We need the outer half of a toy robot's right fist: the back of the hand, which everyone sees. Sizes in mm from the wrist's centre, in the plane where the two halves meet.

- The palm half has the same outline, 29 to 32 wide, with four fingers ending 27.7 to 29.3 below the wrist. On its front edge is half of a round stud, 11 across, centred 18.2 below the wrist and reaching 18.2 in front of the axis; this half carries the rest.
- Its screw socket, 5.7 across, is 3 behind the axis and 10.7 below the wrist, and bottoms 2 outside the parting plane. A 2.6 mm tapping screw comes 6 out of it.
- The forearm traps the wrist: opening 13 across and 18.3 fore and aft, end wall between 0.3 and 2.5 above the centre.
- A child may pull the fist with 90 N.
- One per robot.

No fastener may show on this side, so it gets the blind boss: 5.5 mm across, standing in the palm's socket, with a 2.1 mm pilot 9 mm deep. The screw grips over 6 mm and has 3 mm to spare below its tip.

ABS, moulded with 1.8 mm walls, matches the palm. The back is 13.6 mm deep and the fingers 11.4, so they step down from it as on a clenched hand. Two round knuckles with ring grooves stand 1.9 mm proud, beside five small ribs and a shallow slot.

Solid, the knuckles and the half stud would be 3.7 and 4.4 mm thick with the wall behind them, over twice the 1.8 mm wall, and would sink where everyone sees it. So both are cored from inside to leave about 1.8 mm, and 1.4 mm under the ring grooves: each knuckle 4.4 mm across and 1.9 mm deep, the stud with a half-round of 3.7 mm radius, 2.6 mm deep.

At the wrist an 18 mm neck carries half of a flange 2.6 mm thick, which lies above the cuff's wall. It takes about half of the pull, 45 N, on some 31 mm of edge: 0.6 MPa in shear.

CAD program (build123d, mm):

```python
"""Right fist back. It is drawn as a left one and mirrored in the last line, so in the result x points forward; y points up the arm, and z out from the parting."""

import math
from build123d import *

def whole(half):
    """A symmetric outline from its right half."""
    return [*half, *((-p[0], *p[1:]) for p in reversed(half) if p[0])]


def oblong(x0, x1, y0, y1, r=0):
    return [(x0, y0, r), (x1, y0, r), (x1, y1, r), (x0, y1, r)]


WALL = 1.8
DRAFT = 2  # degrees on outer walls
PIN_DRAFT = 0.6  # on bosses, ribs and bores
BOSS_D, PILOT_D, PILOT_DEPTH, CLEARANCE_D = 5.5, 2.1, 8, 2.9
WELL_D, WELL_BOSS_D, WELL_FLOOR, SPIGOT = 5.4, 8.2, 2, 1.2  # a screw's well, whose socket takes the end of the other half's boss
FIST_JOINT = -2
FIST_FLANGE = (2.7, 5.3)
WRIST = (9, 6.5)
FIST, FIST_DEPTH, FIST_SCREW = whole([(15, -24.2, 3), (16, -13.7, 4), (14.6, 0, 1)]), (13.6, 13), (3, -10.7)
FINGER_PITCH, FINGER_ENDS = 7.4, (-28.5, -29.3, -29.1, -27.7)
THUMB = [(-25.4, -15.4, -3.4, 16, 2, 3), (-21.6, -17.2, -1.4, 19, 3, 6), (-14, -17.2, -3.4, 16.4, 3, 6), (-5, -15.6, -6.6, 13.4, 2, 4)]


def tan(degrees):
    return math.tan(math.radians(degrees))


def spans(lengths, rounds, closed):
    """Straights and rounded corners of a chain of points, each as the (leg, share of it) of its two or three poles."""
    shares = []
    for k, length in enumerate(lengths):
        a, b = rounds[k] / length, rounds[(k + 1) % len(rounds)] / length
        shares.append((a / (a + b), a / (a + b)) if a + b > 0.85 else (a, 1 - b))
    out = []
    for k, (a, b) in enumerate(shares):
        if rounds[k] and (closed or k):
            out.append([((k - 1) % len(shares), shares[k - 1][1]), (k, 0), (k, a)])
        if b > a:
            out.append([(k, a), (k, b)])
    return out


def skin(net, along, across, closed):
    """A solid lofted through the sections of net, with the corners rounded that along and across name. Sections that aren't closed stand on a flat floor."""
    def spot(row, column):
        (i, s), (j, t) = row, column
        k = (j + 1) % len(net[0])
        return (net[i][j] * (1 - t) + net[i][k] * t) * (1 - s) + (net[i + 1][j] * (1 - t) + net[i + 1][k] * t) * s

    def curve(poles):
        return Edge.make_line(*poles) if len(poles) == 2 else Edge.make_bezier(*poles)

    def patch(poles):
        if len(poles) == len(poles[0]) == 2:
            (a, b), (d, c) = poles
            if abs((b - a).cross(d - a).normalized().dot(c - a)) < 1e-9:
                return Face(Wire.make_polygon([a, b, c, d]))
        return Face.make_bezier_surface(poles)

    faces = [patch([[spot(r, c) for c in columns] for r in rows]) for rows in along for columns in across]
    ends = [[curve([spot(r, c) for c in columns]) for columns in across] for r in (along[0][0], along[-1][-1])]
    if not closed:
        sills = [Edge.make_line(net[k][0], net[k][-1]) for k in (0, -1)]
        rims = [curve([spot(r, c) for r in rows]) for c in (across[0][0], across[-1][-1]) for rows in along]
        ends = [ends[0] + sills[:1], ends[1] + sills[1:], rims + sills]
    return Solid(Shell(faces + [Face(Wire(edges)) for edges in ends]))


def inset(outline, by):
    """The outline with each side moved inward."""
    points = [Vector(p[0], p[1]) for p in outline]
    turn = math.copysign(1, sum(a.cross(b).Z for a, b in zip(points, points[1:] + points[:1])))
    normals = [Vector(0, 0, turn).cross(b - a).normalized() for a, b in zip(points, points[1:] + points[:1])]
    moved = [p + (normals[k - 1] + normals[k]) * (by / (1 + normals[k - 1].dot(normals[k]))) for k, p in enumerate(points)]
    return [(m.X, m.Y, *p[2:]) for m, p in zip(moved, outline)]


def stack(outline, levels, along, offset=0):
    """An outline of (x, y, corner's round) lofted through levels of (z, inset)."""
    net = [[Vector(p[0], p[1], z) for p in inset(outline, by)] for z, by in levels]
    base = inset(outline, offset)
    sides = [math.dist(a[:2], b[:2]) for a, b in zip(base, base[1:] + base[:1])]
    return skin(net, along, spans(sides, [p[2] if len(p) > 2 else 0 for p in outline], True), True)


def pad(outline, z0, z1, draft=DRAFT, true_at=None):
    """An outline extruded from z0 to z1, narrowing that way; it has its true size at z0 or at true_at."""
    start = 0 if true_at is None else -abs(true_at - z0) * tan(draft)
    return stack(outline, [(z0, start), (z1, start + abs(z1 - z0) * tan(draft))], [[(0, 0), (0, 1)]])


def mound(outline, top, edge, grow=0):
    """An outline raised from the parting to top, with its upper edge rounded (a size, or width and height). grow offsets it; a room reaches 1 under the parting."""
    wide, high = (max(e + grow, 0.3) for e in (edge if isinstance(edge, tuple) else (edge, edge)))
    floor, top = -(grow < 0), top + grow
    outline = [(p[0], p[1], max(p[2] + grow * 0.6, 0.3) if len(p) > 2 and p[2] else 0) for p in outline]
    levels = [(z, z * tan(DRAFT) - grow + more) for z, more in ((floor, 0), (top - high, 0), (top, 0), (top, wide))]
    return stack(outline, levels, [[(0, 0), (0, 1)], [(1, 0), (2, 0), (2, 1)]], -grow)


def hull(rows, grow=0, soft=99, round_=99, end=0):
    """A half body along y through rows (y, x0, x1, top, bevel's width, its height[, the same for the x1 side]).
    soft rounds it from row to row, round_ across, and end the edge of its last face. grow offsets it; a room reaches 1 under the parting."""
    middle, half = (rows[0][0] + rows[-1][0]) / 2, (rows[-1][0] - rows[0][0]) / 2
    net = []
    for y, x0, x1, top, *bevels in rows:
        (w0, h0), (w1, h1) = ([v * max(1, -1.15 * grow / math.hypot(*bevel)) for v in bevel] for bevel in (bevels[:2], bevels[-2:]))
        lean = min(tan(DRAFT + 0.5), (x1 - x0 - w0 - w1) / top / 3)
        section = [(x0, 0), (x0 + lean * (top - h0), top - h0), (x0 + lean * top + w0, top), (x1 - lean * top - w1, top), (x1 - lean * (top - h1), top - h1), (x1, 0)]
        net.append([Vector(x, y - (y - middle) / half * z * min(tan(DRAFT), half / top / 2 if half < 1 else 1), z) for x, z in section])
    if grow:
        net = offset_net(net, grow)
    rounds = [0, *(soft if isinstance(soft, tuple) else [soft] * (len(rows) - 2)), 0]
    legs = [math.hypot(b[0] - a[0], max(abs(b[1] - a[1]), abs(b[2] - a[2]))) for a, b in zip(rows, rows[1:])]
    sides = [sum((s[j + 1] - s[j]).length for s in net) / len(net) for j in range(5)]
    if end:
        sill, wide, high = (net[-1][0] + net[-1][-1]) / 2, net[-1][-1].X - net[-1][0].X, max(p.Z for p in net[-1]) - net[-1][0].Z
        net.append([sill + Vector(p.X * (1 - 2 * end / wide), p.Y * (1 - end / high), p.Z * (1 - end / high)) for p in (p - sill for p in net[-1])])
        legs, rounds = [*legs, end], [*rounds[:-1], end, 0]
    corners = [r and max(r + grow * 0.4, 0.3) for r in (round_ if isinstance(round_, tuple) else [round_] * 4)]
    return skin(net, spans(legs, rounds, False), spans(sides, [0, *corners, 0], False), False)


def offset_net(net, grow):
    """The net moved off its own faces by grow, with ends and floor kept flat."""
    out, last = [], len(net) - 1
    for i, section in enumerate(net):
        out.append([])
        for j, p in enumerate(section):
            ups = [(net[i + s][j] - p) * s for s in (-1, 1) if 0 <= i + s <= last]
            overs = [(section[j + s] - p) * s for s in (-1, 1) if 0 <= j + s < len(section)]
            faces = [(a.cross(b).normalized(), grow, 1) for a in overs for b in ups]
            if i in (0, last):
                faces.append(((section[-1] - section[0]).cross(section[2] - section[0]).normalized() * (-1 if i else 1), grow, 1e4))
            if j in (0, len(section) - 1):
                faces.append((Vector(0, 0, -1), 1 if grow < 0 else 0, 1e4))
            a, b, c = (sum((n * (n.dot(e) * w) for n, _, w in faces), e * 0.03) for e in (Vector(1, 0, 0), Vector(0, 1, 0), Vector(0, 0, 1)))
            r = sum((n * (g * w) for n, g, w in faces), Vector())
            move = Vector(r.dot(b.cross(c)), r.dot(c.cross(a)), r.dot(a.cross(b))) / a.dot(b.cross(c))
            if j in (0, len(section) - 1):
                move = Vector(move.X, move.Y, -(grow < 0))
            if i in (0, last):
                n = faces[len(ups) * len(overs)][0]
                move += Vector(0, (grow - n.dot(move)) / n.Y, 0)
            out[-1].append(p + move)
    return out


def turned(profile, at=(0, 0)):
    """A profile of (radius, z) revolved about the upright through at."""
    return Solid.revolve(Face(Wire.make_polygon([(r, 0, z) for r, z in profile])), 360, Axis.Z).rotate(Axis.Z, 17).translate((at[0], at[1], 0))


def peg(at, d, z0, z1, draft=PIN_DRAFT):
    """A round boss or hole of diameter d at z0 that narrows toward z1; a negative draft widens it."""
    return turned([(0, z0), (d / 2, z0), (d / 2 - abs(z1 - z0) * tan(draft), z1), (0, z1)], at)


def lying(profile, y=0, half=True):
    """A profile of (x, radius) revolved about a line along x in the parting: its upper half, or all of it."""
    face = Face(Wire.make_polygon([(profile[0][0], 0), *profile, (profile[-1][0], 0)]))
    return (Solid.revolve(face, 180, Axis.X) if half else Solid.revolve(face, 360, Axis.X).rotate(Axis.X, -90)).translate((0, y, 0))


def ring_groove(at, d, z, wide=0.9, deep=0.4):
    return turned([((d - wide) / 2 - 0.5, z + 0.6), ((d - wide) / 2 + 0.25, z - deep), ((d + wide) / 2 - 0.25, z - deep), ((d + wide) / 2 + 0.5, z + 0.6)], at)


def boss(at, z, roof=70):
    """A screw's boss that hangs from the shell down to z."""
    return peg(at, BOSS_D, z, roof, -PIN_DRAFT)


def pilot(at, z, depth=PILOT_DEPTH, d=PILOT_D):
    r = d / 2
    return turned([(0, z - 0.1), (r + 0.35, z - 0.1), (r, z + 0.3), (r - (depth - 0.3) * tan(PIN_DRAFT), z + depth), (0, z + depth)], at)


def well_boss(at, z, roof=70):
    """The boss round a screw's well; the other half's boss ends at z, in its socket."""
    return peg(at, WELL_BOSS_D, z - SPIGOT, roof, -PIN_DRAFT)


def well(at, z, roof=70):
    r, socket, head = CLEARANCE_D / 2, BOSS_D / 2 + 0.1, z + WELL_FLOOR
    return turned([(0, z - SPIGOT - 0.1), (socket + 0.15, z - SPIGOT - 0.1), (socket, z), (r, z), (r, head), (WELL_D / 2, head),
                   (WELL_D / 2 + (roof - head) * tan(PIN_DRAFT), roof), (0, roof)], at)


def merged(solids):
    return solids[0].fuse(*solids[1:]) if len(solids) > 1 else solids[0]


def within(forms, *solids):
    """Bosses and ribs, trimmed so that they end in the middle of the shell's wall."""
    return merged(list(solids)) & merged([*forms(-WALL / 2), Solid.make_box(600, 800, 80, Plane((-300, -400, -80.4)))])


def fist_forms(grow, palm):
    """x points back, y up the arm; palm: the half with finger tips and thumb."""
    fingers = [mound(oblong(x - 4.2, x + 4.2, end, -16.2 + palm * 1.5, 3), (11.4, 14.6)[palm], (3.2, 5), grow) for k, end in enumerate(FINGER_ENDS) for x in [(k - 1.5) * FINGER_PITCH]]
    return [mound(FIST, FIST_DEPTH[palm], 2.6, grow), mound(oblong(-WRIST[0], WRIST[0], -6, FIST_FLANGE[1] - 0.4), WRIST[1], 1, grow), *fingers] + [hull(THUMB, grow, 99, 3)] * palm


def fist_half(palm):
    top = FIST_DEPTH[0]
    with BuildPart() as fist:
        add(fist_forms(0, palm))
        add(pad(oblong(-WRIST[0] - 2.4, WRIST[0] + 2.4, *FIST_FLANGE), 0, WRIST[1] + 2.4, 1))  # flange, trapped in the cuff
        add(lying([(-18.2, 3.6), (-17.9, 5.4), (-14, 5.7)], -18.2))
        if not palm:
            knuckles = [(-7.6, -17.3), (6.6, -17.3)]
            add([peg(at, 8.4, top - 1.5, top + 1.9, 4) for at in knuckles])
            add([pad(oblong(-12.4, -8.6, y, y + 1), top - 1, top + 0.6, 8) for y in (-11, -9.2, -7.4, -5.6, -3.8)])
            add([*[ring_groove(at, 5, top + 1.9) for at in knuckles], pad(oblong(-7, -3, -10.8, -2.8), top + 1, top - 0.5)], mode=Mode.SUBTRACT)
        add(fist_forms(-WALL, palm), mode=Mode.SUBTRACT)
        if not palm:  # knuckles and stud are cored to the wall's thickness, so that they don't sink
            add([peg(at, 4.4, top - WALL - 0.5, top + 1.9 - WALL) for at in knuckles], mode=Mode.SUBTRACT)
            add(lying([(WALL - 18.2, 0.5), (WALL - 18.1, 3.6), (-13, 3.7)], -18.2, False), mode=Mode.SUBTRACT)
        add(within(lambda grow: fist_forms(grow, palm), well_boss(FIST_SCREW, FIST_JOINT) if palm else boss(FIST_SCREW, -FIST_JOINT)))
        add(well(FIST_SCREW, FIST_JOINT) if palm else pilot(FIST_SCREW, -FIST_JOINT, 9), mode=Mode.SUBTRACT)
    return fist.part


result = mirror(fist_half(False), Plane.YZ)
```
